Where a robot's arm links are bolted to their drives, six screw heads and a centre hole show. Something flat should hide them.

- Each place is a round recess, 52 mm across and at least 1.5 deep, but only 1.2 at one edge on the forearm. In its floor are six 8 mm holes on a 40 circle and one of 14 in the middle.
- There are no threads or clips to use, and the links can't be changed.
- It may stand out of the recess by 0.5 mm at most, since sleeves and cables brush past.
- A technician must get it off with a small screwdriver, and put it back.
- It carries no load. The robot works indoors and on dry tracks.
- Four go on each robot, so 800 a year.

With no thread to use, the cap is held by adhesive tape on the floor between the holes. That needs only a light flat disc: 51.6 mm across, so 0.2 mm free all round, and 1.5 thick, so that at most the thin tape's thickness stands out of the recess, and 0.3 mm more at the forearm's shallow edge.

A half-round notch of 2 mm radius in the rim takes the screwdriver's tip, and the cap is prised up there. The outer edge has a 0.5 mm chamfer, so that a sleeve doesn't catch on it.

It is sintered from PA12. The nylon bends a little when prised and doesn't crack, and 800 small discs a year fill gaps in a powder bed without any tool.

CAD program (OpenSCAD, mm):

```openscad
// Hub cap. Hides the output screws of a shoulder cheek or forearm; it sits on adhesive tape and is prised off at its notch.

$fn = 192;

hub_cap_d = 52;
hub_cap_thick = 1.5;
eps = 0.01;

module cap() {
    r = (hub_cap_d - 0.4) / 2;
    chamfer = 0.5;

    difference() {
        rotate_extrude()
            polygon([
                [0, 0],
                [r, 0],
                [r, hub_cap_thick - chamfer],
                [r - chamfer, hub_cap_thick],
                [0, hub_cap_thick]
            ]);
        translate([hub_cap_d / 2, 0, -eps])
            cylinder(r = 2, h = hub_cap_thick + 2 * eps);
    }
}

cap();
```
